- Backs a rubber seal under a linear guide block; its upper edge also keeps a row of balls in when the block is off the rail.
- Datum, mm: x outwards from the rail's upright face, y up from the block's underside; lengths from the block's middle.
- Underside: flat from x 3.8 outwards.
- Balls: 4.76 diameter, centres (3.26, 4.59), over a length of ±30. The lip opposite ends at (3.40, 7.14).
- Rail: upright face to y 3.47, then leaning outwards, 50° to the level.
- End caps, from ±30 to ±40: room only to y 1.4. Slots at ±37 to ±40, x 3.85–5.95, y −0.4 to 0.1, hold the part up.
- Loose balls push with up to 10 N.
- Coolant, grease; 40,000 a year.

The gap between balls and rail is narrow and wet, so I use thin stainless: 304, 0.4 mm, stamped and bent once.

The strip is an angle. Its flat lies against the underside out to x 8. Its flange leans 60° to the flat, towards the rail, and ends 4.35 mm from the knee. It clears the balls by 0.19 mm and the rail by 0.27 mm, and leaves an opening of 4.3 mm to the lip opposite, less than a ball. The inside bend radius is two thicknesses, 0.8 mm, which this steel takes without cracking.

The full flange is 59.5 mm long. Beyond that it is cut down to 1.5 mm, to fit the caps' low room. At each end a tongue 2 mm wide enters its slot, with corners rounded 0.8 mm to find the way in. The whole strip is 79.5 mm long, so it can't press on anything beyond the slots.

CAD program (OpenSCAD, mm):

```openscad
// Side strip. The side seal's steel back: an angle, with a tongue at each end.

$fn = 96;

BODY_L = 60;
END_PLAY = 0.5;
CAP_L = 10;
// a steel angle that lies against the body
STRIP_T = 0.4;
KNEE_X = 2.95;
STRIP_X = 8;
KNEE_R = 0.8;
STRIP_R = 0.3;
// its flange keeps the lower row in, and is cut down under the caps
FLANGE_ANGLE = 60;
FLANGE_H = 4.35;
FLANGE_LOW = 1.5;
LUG_L = 3;
TONGUE = [3.9, 5.9];
TONGUE_R = 0.8;

CAP_END = BODY_L / 2 + CAP_L;
STRIP_END = CAP_END - END_PLAY / 2;
BODY_END = STRIP_END - LUG_L;
KNEE_STEPS = 16;
eps = 0.01;

function polar(length, angle) = length * [cos(angle), sin(angle)];

module patch(left, bottom, right, top, radius = 0) {
    offset(r = radius)
        translate([left + radius, bottom + radius])
            square([right - left - 2 * radius, top - bottom - 2 * radius]);
}

knee = [KNEE_X, 0];
knee_centre = knee + KNEE_R * [tan(FLANGE_ANGLE / 2), 1];
flange_top = knee + polar(FLANGE_H, 180 - FLANGE_ANGLE);

// from the flat leg round to the flange
function knee_arc(radius) = [
    for (i = [0 : KNEE_STEPS])
        knee_centre + polar(radius, 270 - FLANGE_ANGLE * i / KNEE_STEPS)
];

module profile() {
    inside = concat([[STRIP_X, 0]], knee_arc(KNEE_R), [flange_top]);
    outside = concat(
        [[STRIP_X, -STRIP_T]],
        knee_arc(KNEE_R + STRIP_T),
        [flange_top + polar(STRIP_T, 270 - FLANGE_ANGLE)]
    );
    polygon(concat(inside, [for (i = [len(outside) - 1 : -1 : 0]) outside[i]]));
}

// the strip's outline along its length, with the tongues
module outline() {
    patch(-eps, -BODY_END, STRIP_X + eps, BODY_END);
    patch(TONGUE[0], -STRIP_END, TONGUE[1], STRIP_END, radius = TONGUE_R);
}

module flange_cut() {
    translate([KNEE_X, 0, 0])
        rotate([0, 0, 90 - FLANGE_ANGLE])
            rotate([0, -90, 0])
                linear_extrude(4 * STRIP_T, center = true)
                    patch((BODY_L - END_PLAY) / 2, FLANGE_LOW, CAP_END, 2 * FLANGE_H, radius = STRIP_R);
}

difference() {
    intersection() {
        linear_extrude(2 * CAP_END, center = true)
            profile();
        rotate([90, 0, 0])
            linear_extrude(4 * FLANGE_H, center = true)
                outline();
    }
    for (side = [0, 1])
        mirror([0, 0, side])
            flange_cut();
}
```
